- Job: an upright that hangs beside an overhead boom rail, 2 m from the nearest suspension rod. It holds a water hose or rope roller below, and an arch that ties the two rails together.
- Datum: underside and inner face of the rail. Heights are from the underside.
- A steel shelf under the rail carries the upright. Its upright leg is 70 mm wide, reaches from −5 to +45 mm, and offers its face 20 mm inboard of the rail.
- An 8 mm steel rod crosses the upright at −82 mm, level and square to the rail.
- The arch's leg, 20 mm square tube, stands beside it along the rail. Its M6 bolts lie at +35 and +60 mm.
- Passing parts: a cam at −105 mm, and hose plates 65 mm inboard of the rail.
- Load: 18 N of hose, 88 mm to one side.
- Hot, wet air with fertiliser.
- 1,440 a year.

The load is tiny: 18 N × 88 mm is 1.6 N·m, under 2 MPa in the tube I choose. What sets the size is joining three neighbours in 45 mm of width. Square S235 tube, 25 x 25 x 2 mm, gives the shelf and the arch flat faces and welds easily. It stands 20 to 45 mm from the rail, so 20 mm remains to the passing plates.

I saw it to 174 mm. The lower end is at −98 mm, 7 mm above the cam, and the top is 16 mm above the upper arch bolt.

An 8.2 mm hole through both walls takes the rod, which is then held at two places before welding. The two arch holes are 9 mm, not 6.6: each bolt runs in an 8 mm sleeve, so tightening does not crush the tube. Zinc plating follows the welding, since heat would burn it off.

The part in CadQuery (millimetres):

```python
"""Carrier bar.

x runs square to the rail, y along it, z up. The origin is the middle of the bar's lower end, 98 mm below the rail's underside
and 32.5 mm inboard of its inner face. The heights below (1292 to 1466) count from a level on which the rail's underside is at 1390.
"""

import cadquery as cq

SLEEVE_HOLE = {6: 9, 8: 13}
HANGER_W = 25
HANGER_T = 2
HANGER_LOW = 1292
CARRIER_TOP = 1466
ARCH_BOLTS = (1425, 1450)
HOOK_Z = 1308
ROLLER_BORE = 8.2


def box_tube(w, h, wall, length):
    outer = cq.Workplane("XY").rect(w, h).extrude(length).edges("|Z").fillet(2 * wall)
    inner = cq.Workplane("XY").rect(w - 2 * wall, h - 2 * wall).extrude(length).edges("|Z").fillet(wall)
    return outer.cut(inner)


def holes(d, points, plane):
    return cq.Workplane(plane).pushPoints(points).circle(d / 2).extrude(HANGER_W, both=True)


top = CARRIER_TOP
bolts = ARCH_BOLTS

bar = (
    box_tube(HANGER_W, HANGER_W, HANGER_T, top - HANGER_LOW)
    .cut(holes(SLEEVE_HOLE[6], [(0, z - HANGER_LOW) for z in bolts], "XZ"))
    .cut(holes(ROLLER_BORE, [(0, HOOK_Z - HANGER_LOW)], "YZ"))
)

result = bar
```
